All control modules of a battery vehicle should be wired on the bench and go in as one unit, facing the front hatch.

- Modules, width x height in mm: two drivers 110 x 150, five drivers 70 x 130, inclinometer 36 x 60, radio 70 x 80, converter 80 x 80, fuse box 160 x 80, contactor 96 x 80, safety relay 46 x 80, controller box 200 x 130. Together they weigh 8 kg.
- Each has 14 mm ears above and below, and two M4 screws at opposite corners through a 3 mm base: lower left and upper right from the front, in the middle of the ear's height and 8 mm in from the side. Plugs need room between the rows, and the 70 mm drivers' motor plugs need it below them.
- The unit stands on a 6 mm steel deck that can be tapped M6. The roof goes on later, 443 mm above; the space is 1,100 mm wide, but from 355 mm up it narrows, to 958 mm under the roof.
- Two upright gussets will be welded to its front, 402 mm either side of the middle.
- Screws must be reachable from the front only.
- The vehicle shakes on rough ground. 100 a year.

The modules make two rows, with the seven drivers and the inclinometer below. A panel of 820 x 425 mm holds them, with most plugs between the rows and 71 mm above the foot for the 70 mm drivers' motor plugs, and stays 18 mm under the roof.

It is S235 sheet, laser cut and bent once. It is zinc plated only after the gussets are welded on, since welding through zinc gives harmful fumes and burns the coating off. Four millimetres is chosen for the threads: the 28 M4 holes are tapped straight into the sheet, nearly six threads each, so nobody needs to reach behind for nuts.

A foot is bent forward, toward the hatch, and reaches 55 mm from the mounting face. Four 6.6 mm holes in it, 35 mm ahead of that face, take M6 screws into the deck, driven from the front after the wired panel is lowered in.

The part in build123d (millimetres):

```python
"""Electrics panel. X across the vehicle, Y up, Z forward from the face that carries the modules."""

from itertools import pairwise
from build123d import *

CLEAR = {3: 3.4, 4: 4.5, 5: 5.5, 6: 6.6, 8: 9, 10: 11, 12: 13, 20: 21}  # ISO 273 clearance holes
PANEL_X, PANEL_W, PANEL_H, PANEL_T, PANEL_FOOT = 296, 820, 425, 4, 55
PANEL_SCREWS = (-385, -45, 45, 385)
UPPER_ROW, LOWER_ROW = 345, 140
TRAVEL_DRIVER, TRAVEL_DRIVER_XS = (110, 150, 60), (-300, 300)
AXIS_DRIVER, AXIS_DRIVER_XS = (70, 130, 44), (-180, -90, 0, 90, 180)
INCLINOMETER = (36, 60, 36)
INCLINOMETER_X = 379
INCLINOMETER_Y = 185
RADIO, RADIO_X = (70, 80, 36), -345
CONVERTER, CONVERTER_X = (80, 80, 36), -240
FUSE_BOX, FUSE_BOX_X = (160, 80, 60), 190
CONTACTOR, CONTACTOR_X = (96, 80, 60), 335
SAFETY_RELAY, SAFETY_RELAY_X = (46, 80, 60), 82
BOX = (200, 130, 48)
BOX_X = -45
EAR = 14


def outline(corners):
    """A polygon; a third number at a corner is its radius."""
    with BuildSketch() as sketch:
        Polygon(*[c[:2] for c in corners], align=None)
        for corner in corners:
            if len(corner) > 2:
                fillet(sketch.vertices().sort_by_distance(corner[:2])[0], corner[2])
    return sketch.sketch


def folded(points, t, r):
    """The section of a bent sheet. Its right-hand face runs through the points, and r is the radius inside each bend."""
    path = [Vector(*p[:2]) for p in points]
    lefts = [(b - a).normalized().rotate(Axis.Z, 90) for a, b in pairwise(path)]
    mitres = [lefts[0], *((a + b) / (1 + a.dot(b)) for a, b in pairwise(lefts)), lefts[-1]]
    turns_left = [a.cross(b).Z > 0 for a, b in pairwise(lefts)]
    right_radii = [(), *((r + t * left,) for left in turns_left), ()]
    left_radii = [(), *((r + t * (not left),) for left in turns_left), ()]
    right = [(p.X, p.Y, *radius) for p, radius in zip(path, right_radii)]
    left = [(p.X + m.X * t, p.Y + m.Y * t, *radius) for p, m, radius in zip(path, mitres, left_radii)]
    return outline(right + left[::-1])


DOWN = (Align.CENTER, Align.CENTER, Align.MAX)


def drill(d, depth, *places):
    """Holes down the Z axis of each place."""
    with Locations(*places):
        Cylinder(d / 2, depth, align=DOWN, mode=Mode.SUBTRACT)


def facing(point, way, x_dir=None):
    """A place whose Z axis points that way."""
    return Location(Plane(point, x_dir=x_dir, z_dir=way))


PANEL_BOLTS = [(PANEL_X + PANEL_FOOT - 20, y) for y in PANEL_SCREWS]


def ear_holes(size):
    """The two fixing holes of a module, at opposite corners."""
    return [(way * (size[0] / 2 - 8), way * (size[1] + EAR) / 2) for way in (-1, 1)]


MODULES = [
    *((TRAVEL_DRIVER, x, LOWER_ROW) for x in TRAVEL_DRIVER_XS),
    *((AXIS_DRIVER, x, LOWER_ROW) for x in AXIS_DRIVER_XS),
    (INCLINOMETER, INCLINOMETER_X, INCLINOMETER_Y),
    (RADIO, RADIO_X, UPPER_ROW),
    (CONVERTER, CONVERTER_X, UPPER_ROW),
    (FUSE_BOX, FUSE_BOX_X, UPPER_ROW),
    (CONTACTOR, CONTACTOR_X, UPPER_ROW),
    (SAFETY_RELAY, SAFETY_RELAY_X, UPPER_ROW),
    (BOX, BOX_X, UPPER_ROW - 5),
]
MODULE_BOLTS = [(x + a, y + b) for size, x, y in MODULES for a, b in ear_holes(size)]

with BuildPart() as panel:
    with BuildSketch(Plane.ZY):
        add(folded([(-PANEL_T, PANEL_H), (-PANEL_T, 0), (PANEL_FOOT, 0)], PANEL_T, 4))
    extrude(amount=PANEL_W / 2, both=True)
    drill(4, PANEL_T, *MODULE_BOLTS)
    drill(CLEAR[6], PANEL_T, *(facing((y, PANEL_T, x - PANEL_X), (0, 1, 0)) for x, y in PANEL_BOLTS))

result = panel.part
```
